- Holds a round display panel behind a clear window and keeps dust out of the space between them.
- Datum: the black underside of the window's border, clear inside 33 mm diameter. Nothing may show in that opening.
- The panel's glass is 35.4 mm across at its front and weighs 3.6 g with its backlight and flex. Nothing supports it from behind.
- A surrounding frame leaves 36.8 mm.
- Under a thumb the window sags 0.48 mm. A 0.2 mm layer on the border already adds to the air gap; the glass must stay clear.
- Allow for a 500 g shock in a dropped carton.
- Needed: 20,000 a year.

The panel hangs on this ring, so it must stick on both faces and seal by that bond, with no squeeze. Closed-cell foam tape does both and yields a little in a shock. It is die-cut.

Its 0.5 mm adds to the 0.2 mm layer on the border, which makes 0.7 mm of air against a 0.48 mm sag. The bore is 33.4 mm, 0.2 mm a side behind the border's edge, so the foam stays out of sight. The outside is 36.4 mm, which covers the edge of the glass and clears the frame by 0.2 mm.

About 108 mm² of foam lies on the glass. At 500 g the panel pulls with 0.0036 × 9.81 × 500 = 18 N, or 0.16 MPa on the bond. The carton drop still has to be tested.

CAD program (FreeCAD, mm):

```python
"""Display gasket. Foam tape: it hangs the panel on the window, and keeps dust out by its bond on both faces, without a squeeze.
z = 0 is the face on the panel's glass; the window lies toward +z."""

import FreeCAD as App
import Part
from FreeCAD import Vector

GASKET_D, GASKET_BORE, GASKET_T = 36.4, 33.4, 0.5

flat = Part.makeCylinder(GASKET_D / 2, GASKET_T)
flat = flat.cut(Part.makeCylinder(GASKET_BORE / 2, GASKET_T))

result = flat
Part.show(result)
```
